- Front wall of the welded box that carries a positioner's turning table.
- Datum: the tilt axis, with the box level.
- It fits between two side plates 760 mm apart. Their front edge is upright at 365 ahead, from 90 above to 60 below, then leans back at 15°.
- The top plate lies from 70 to 90 above, the bottom plate's upper face 300 below. All are welded to it.
- Two brush holders for the welding current bolt to its front: M10 screws 40 above the axis, at 292 and 348 to each side.
- Load: it ties top to bottom and keeps the box square; the main loads pass through other plates.
- Spatter and dust in front.
- A dozen a year.

The side plates already fix the profile, an upright with a 15° lean below it. Two plates would need a weld along the visible corner. I bend one plate instead, to a radius of 32 outside and 20 inside, which 12 mm S235 takes easily.

Twelve millimetres is enough for a wall that only braces the box, and it also gives the brush holders' M10 screws 12 mm of thread. The four holes are cut with the outline and tapped, so no nuts are needed inside a closed box.

The plate is 760 wide. It runs up to 90 and so covers the top plate's front edge. The lower edge is left square to the sheet. Because of the lean it meets the bottom plate along its outer corner, and opens a wedge of about 3 mm behind.

The part in FreeCAD (millimetres):

```python
"""Cradle front."""

import math

import FreeCAD as App
import Part
from FreeCAD import Vector

CRADLE_X, PLATE_T, FRONT_T = 400, 20, 12
CRADLE_IN = CRADLE_X - PLATE_T
CRADLE_TOP = 90
CRADLE_BOTTOM = -320
CRADLE_FRONT = -365
CHIN, CHIN_ANGLE, CHIN_R = -60, 15, 32
BOX_FLOOR = CRADLE_BOTTOM + PLATE_T
CHIN_FOOT = CRADLE_FRONT + (CHIN - BOX_FLOOR) * math.tan(math.radians(CHIN_ANGLE))
BRUSH_X = 320
HOLDER_Z = 20
HOLDER_SCREWS = [(-28, 20), (28, 20)]


def bent_section(x, points, radius, t):
    """The section of bent sheet: one face follows the points, and the metal lies to their left."""
    start, corner, end = [Vector(x, y, z) for y, z in points]
    u = (corner - start).normalize()
    v = (end - corner).normalize()
    left_u = Vector(0, -u.z, u.y)
    left_v = Vector(0, -v.z, v.y)
    left_mid = (left_u + left_v).normalize()
    centre = corner - u * (radius * math.tan(u.getAngle(v) / 2)) + left_u * radius

    # the bend's outer and inner arcs, from the first leg to the second
    outer = [centre - d * radius for d in (left_u, left_mid, left_v)]
    inner = [centre - d * (radius - t) for d in (left_u, left_mid, left_v)]
    start_in = start + left_u * t
    end_in = end + left_v * t

    edges = [
        Part.LineSegment(start, outer[0]).toShape(),
        Part.Arc(*outer).toShape(),
        Part.LineSegment(outer[2], end).toShape(),
        Part.LineSegment(end, end_in).toShape(),
        Part.LineSegment(end_in, inner[2]).toShape(),
        Part.Arc(inner[2], inner[1], inner[0]).toShape(),
        Part.LineSegment(inner[0], start_in).toShape(),
        Part.LineSegment(start_in, start).toShape(),
    ]
    return Part.Face(Part.Wire(edges))


def holder_holes():
    """(x, z) of the brush holders' screws on the cradle's front."""
    return [(s * BRUSH_X + x, HOLDER_Z + z) for s in (1, -1) for x, z in HOLDER_SCREWS]


path = [(CRADLE_FRONT, CRADLE_TOP), (CRADLE_FRONT, CHIN), (CHIN_FOOT, BOX_FLOOR)]
plate = bent_section(-CRADLE_IN, path, CHIN_R, FRONT_T).extrude(Vector(2 * CRADLE_IN, 0, 0))
for x, z in holder_holes():
    plate = plate.cut(Part.makeCylinder(10 / 2, FRONT_T, Vector(x, CRADLE_FRONT, z), Vector(0, 1, 0)))

result = plate
Part.show(result)
```
